- A small sleeve on the tail of a hollow motor shaft, turning at up to 3,750 rpm. Distances run backward from its front end.
- The steel shaft's end is ground to 12.53 mm and reaches 3 mm in.
- A brake disc floats on the shaft just in front, on a 14 mm seat, and must not slip off backward.
- An optical encoder ring, 17 mm bore and 1.5 mm wide, sits from 6 mm to 7.5 mm. It must run true to the shaft.
- A sealed ball bearing, 15 mm outside and 4 mm wide, ends flush at 7.5 mm. It steadies a tube inside the shaft and keeps gear grease away from the encoder.
- The brake's bore leaves 20 mm of room around it.
- The area can warm by 60 K. No screws fit here.
- 60 a year.

With no room for screws, the hub is pressed on. Its front bore is 12.5 mm, 0.03 mm under the shaft. Warming by 60 K opens aluminium over steel by about 0.009 mm, so most of the grip stays. The press stretches the metal to at most 71,000 × 0.03 / 12.5 = 170 MPa, about a third of what 7075-T6 bears.

The bearing ring is different: a light press would vanish with heat. Its seat is 15.02 mm, a sliding fit for retaining compound. The encoder ring sits on 16.98 mm against a shoulder and is bonded.

Both bores and the ring's seat are turned in one set-up, so the ring follows the shaft. The body is 19 mm across, wider than the disc's seat, and clears the brake by 0.5 mm all round. At the back, 1 mm of wall is left between ring and bearing.

The part in build123d (millimetres):

```python
"""Small encoder hub. z runs backward along the joint's axis, from the front face of the joint's housing; the hub's front end is at z = 66.5."""

from dataclasses import dataclass
from build123d import *

CLOSE_FIT = 0.02
PILOT = 1.5  # height of the pilots between gear case, circular spline, motor housing and end cover
MOTOR_RING = (1.5, 3)
BOARD_POST = 8
STANDOFF = 6
BOARD_T = 1.6
BRAKE_ROOM = 4
SPRING_ROOM = 1
TUBE_BEARING_W = 4
BUS_DROP = 10.5


@dataclass(frozen=True)
class JointSize:
    """Diameters, and heights along the joint's axis."""

    name: str
    barrel: float
    taper_z: float
    rear: float
    rear_z: float
    face: float
    face_z: float
    face_shift: float
    wall: float
    neck: float
    neck_z: float
    reach: float
    band_seat: float
    socket: float
    socket_h: float
    socket_screw: tuple
    socket_pin: tuple
    mouth: float
    seal: tuple
    dish: float
    spokes: tuple
    ring_z: tuple
    ring_bore: float
    race: float
    mount: tuple
    out_bolts: tuple
    cup_bolts: tuple
    stack_bolts: tuple
    case_z: float
    collar_z: float
    gear: float
    gear_bore: float
    cup_boss: tuple
    cup_clamp: float
    spline_z: tuple
    ratio: int
    bearing: tuple
    stator: tuple
    shaft_bore: float
    shaft_end: float
    rotor_bore: float
    flat: float
    circlip: tuple
    spring_t: float
    brake: tuple
    posts: float
    tube: float
    tube_stock: tuple
    tube_bearing: tuple
    board: float
    lead: float
    plug: tuple
    bus_bend: float
    bus_wire: float
    bundle: float
    coil: tuple
    torque: tuple

    bearing_z = property(lambda s: s.spline_z[1] + 3)
    stator_z = property(lambda s: s.bearing_z + s.bearing[3] + 1)
    motor_end = property(lambda s: s.stator_z + s.stator[2] + 2)
    cover_end = property(lambda s: s.motor_end - PILOT + s.bearing[3] + SPRING_ROOM)
    brake_end = property(lambda s: s.cover_end + s.brake[1])
    board_z = property(lambda s: s.brake_end + BOARD_POST)
    post_z = property(lambda s: s.board_z + BOARD_T + STANDOFF)
    stub = property(lambda s: s.bearing[1] - 1)
    opening = property(lambda s: s.rear - 9)
    encoder = property(lambda s: s.stub + 10)
    cup_z = property(lambda s: s.ring_z[2] + s.cup_boss[1])
    hub = property(lambda s: s.stub + 5)
    hub_z = property(lambda s: s.cover_end + BRAKE_ROOM)
    tube_bearing_z = property(lambda s: s.brake_end + MOTOR_RING[1] - TUBE_BEARING_W)
    plug_z = property(lambda s: s.neck_z - BUS_DROP + s.bus_bend + 0.5)


SMALL = JointSize(
    name="Small", barrel=78, taper_z=48, rear=56, rear_z=85, face=50, face_z=93, face_shift=0, wall=4,
    neck=77, neck_z=45, reach=50, band_seat=74, socket=66, socket_h=10,
    socket_screw=(3, 8, 6), socket_pin=(4, 8, 6),
    mouth=72, seal=(64, 1, 4.5), dish=56, spokes=(42, 54.5, 2, 1.7, 45),
    ring_z=(4, 8, 15), ring_bore=13, race=42,
    mount=(66, 6, 3, 20), out_bolts=(32, 4, 4, 12), cup_bolts=(20, 6, 4, 12), stack_bolts=(54, 6, 3, 45),
    case_z=19, collar_z=29, gear=60, gear_bore=45, cup_boss=(27, 2.5), cup_clamp=1.5, spline_z=(27, 33), ratio=100,  # size 17 short cup
    bearing=("6802", 15, 24, 5, 18), stator=(48, 28, 14), shaft_bore=10.8, shaft_end=12.5, rotor_bore=17, flat=0.7,
    brake=(46, 8.5), posts=38, board=46, lead=1.7, plug=(8, 11, 20), bus_bend=5.5, torque=(21, 37),
    bus_wire=1.5, bundle=3.9, coil=(18, 7.5),  # 20 AWG
    tube=10, tube_stock=(11.112, 1.6), tube_bearing=("6700", 15),
    circlip=(13.4, 1.1, 1, 17.6), spring_t=0.3,
)


class R(float):
    """Marks a corner of an outline as rounded; a plain third number chamfers it."""


def outline(points, plane=Plane.XY):
    """A sketch through (u, v), (u, v, chamfer) and (u, v, R(radius))."""
    with BuildSketch(plane) as sketch:
        Polygon(*[p[:2] for p in points], align=None)
        for u, v, *corner in points:
            if corner:
                vertex = sketch.vertices().sort_by_distance((u, v, 0))[0]
                (fillet if isinstance(corner[0], R) else chamfer)(vertex, float(corner[0]))
    return sketch.sketch


def turned(points, mode=Mode.ADD, plane=Plane.XZ):
    """Revolves a half section of (radius, height) about the plane's second axis."""
    revolve(outline(points, plane), Axis(plane.origin, plane.y_dir), mode=mode)


def motor_ring_bore(s):
    return s.hub - 2


def encoder_hub_section(s):
    ring_seat, bearing_seat, (step, back) = (motor_ring_bore(s) - CLOSE_FIT) / 2, (s.tube_bearing[1] + CLOSE_FIT) / 2, [s.brake_end + z for z in MOTOR_RING]
    return [
        (s.shaft_end / 2, s.hub_z, 0.3), (s.hub / 2, s.hub_z, 0.3), (s.hub / 2, step), (ring_seat, step), (ring_seat, back, 0.3),
        (bearing_seat, back, 0.3), (bearing_seat, s.tube_bearing_z), (s.shaft_end / 2, s.tube_bearing_z),
    ]


s = SMALL

with BuildPart() as part:
    turned(encoder_hub_section(s))

result = part.part
```
